A braided cord 0.8 mm thick runs along the back of a gloved ring finger and slides some 20 mm through it each time the hand closes. This part leads it straight over a rolled metal plate 39.5 mm long, lying along the crown of the plate's 12.8 mm outer radius, and must keep the cord off both plate ends. The next guides along the finger leave room for a length of up to 42 mm, centred on the plate. In a fist the cord turns by as much as 40 degrees where it enters or leaves. It normally carries about 2 N, and 20 N if a fingertip snags. Use is dry and indoors; one piece a year.

Sliding wear at the two mouths decides this part, since that is where the cord turns under load. It is sawn from 304 stainless tube, 2.5 mm outside with a 0.6 mm wall, which is hard enough for the braid to polish rather than cut.

The 1.3 mm bore leaves a 0.8 mm cord 0.5 mm of play, so it runs freely. The wall is thick enough for a 0.5 mm radius at each mouth, which opens the bore to 2.3 mm and gives the cord a rounded edge to turn on. Both radii are polished.

At 40 mm the tube stands 0.25 mm past each end of the 39.5 mm plate, so the cord meets only the rounded mouths. It also stays inside the 42 mm allowed. The outside is plain, and the straight tube lies along the plate's crown in line contact.

The model, in OpenSCAD:

```openscad
// Ring guide.

$fn = 96;

GUIDE_D = 2.5;
GUIDE_WALL = 0.6;
GUIDE_BORE = GUIDE_D - 2 * GUIDE_WALL;
GUIDE_LIP = 0.5;  // the radius of both mouths, polished
GUIDE_L = 40;  // stands out past both ends of its plate, and keeps the cord off the edges

function arc(x, y, r, from, to) =
    let (n = ceil($fn * (to - from) / 360))
    [for (i = [0:n]) let (a = from + (to - from) * i / n) [x + r * cos(a), y + r * sin(a)]];

module guide(length) {
    lip_x = GUIDE_BORE / 2 + GUIDE_LIP;

    rotate([90, 0, 90])
        rotate_extrude()
            polygon(concat(
                [[GUIDE_D / 2, 0], [GUIDE_D / 2, length]],
                arc(lip_x, length - GUIDE_LIP, GUIDE_LIP, 90, 180),
                arc(lip_x, GUIDE_LIP, GUIDE_LIP, 180, 270)
            ));
}

guide(GUIDE_L);
```
